At the lower end of a pipette, this collar surrounds the shaft and pushes the disposable tip off by its rim, which is 7.3 mm across with a 5.5 mm bore. With that rim as height 0, the collar rests 1.5 mm above it and moves 9 mm down, along a shaft that tapers from 5.8 mm at 12.5 mm to 5.55 mm at the rim; all of it must enter a 13 mm tube. It is carried by a 304 stainless arm, which ends at 12.5 mm as an open channel 0.7 mm thick, of 3.1 mm inner radius, covering only what lies more than 1.4 mm behind the shaft's axis; a stuck tip may put 30 N on it, it is steamed at 121 °C, and 20,000 are made a year.

The collar has to meet the tip's rim all round yet slide freely on the shaft. A bore of 6.2 mm leaves 0.2 to 0.3 mm round the shaft at rest, and with an outside of 7.6 mm the collar covers the rim's outer 0.55 mm.

It is blanked from 0.7 mm strip and wrapped round a mandrel. The same steel, thickness and radius as the arm let the two be butt-welded without a step. The 0.1 mm seam faces away from the arm and stays open, as the push is along the axis.

The collar is 11 mm high at the back, to reach the arm, but only about 5 mm at the front. Its upper edge sweeps into the channel's edges.

The weld sits beside the load: bending gives 30 × 2.7 / 1.7 = 48 MPa and the direct push 30 / 5.6 = 5 MPa. That is low for 304, but the weld itself is to be tested.

CAD program (OpenSCAD, mm):

```openscad
// Ejector collar. Curled apart and butt-welded to the arm, as the press leaves no undercut
// Drawn with its lower edge at z = 0, which rests 1.5 above the tip's rim; the arm is toward +X.
// TIP_SHOULDER, TIP_RIM and ARM_BOTTOM are heights from the handle's lower face, 98.5 above that rim.

$fn = 96;

TIP_SHOULDER = -104;
TIP_DEPTH = 5.5;
TIP_GAP = 1.5;
TIP_RIM = TIP_SHOULDER + TIP_DEPTH;
ARM_T = 0.7;
COLLAR_R = 3.1;
ARM_BOTTOM = -86;
COLLAR_H = ARM_BOTTOM - TIP_RIM - TIP_GAP;
COLLAR_EDGE = [[-4, 5], [-1, 7.6], [0.6, 9.1], [1.3, 11.1]];
EDGE_STEPS = 64;
eps = 0.01;

// distance along the chords to point i
function chord(points, i) =
    i == 0 ? 0 : chord(points, i - 1) + norm(points[i] - points[i - 1]);

// point at u on the polynomial through points i to j, at parameters t
function through(points, t, u, i, j) =
    i == j ? points[i]
    : ((t[j] - u) * through(points, t, u, i, j - 1)
       + (u - t[i]) * through(points, t, u, i + 1, j)) / (t[j] - t[i]);

function smooth_curve(points, steps) =
    let (last = len(points) - 1,
         t = [for (i = [0:last]) chord(points, i)])
    [for (k = [0:steps]) through(points, t, t[last] * k / steps, 0, last)];

module make_tube(outside, inside, length) {
    difference() {
        cylinder(d = outside, h = length);
        translate([0, 0, -eps])
            cylinder(d = inside, h = length + 2 * eps);
    }
}

module collar() {
    difference() {
        make_tube(2 * (COLLAR_R + ARM_T), 2 * COLLAR_R, COLLAR_H);
        rotate([90, 0, 0])
            linear_extrude(10, center = true)
                polygon(concat(smooth_curve(COLLAR_EDGE, EDGE_STEPS),
                               [[-4, COLLAR_EDGE[3][1]]]));
        translate([-COLLAR_R, 0, 0]) // seam
            cube([2, 0.1, 2 * COLLAR_H], center = true);
    }
}

collar();
```
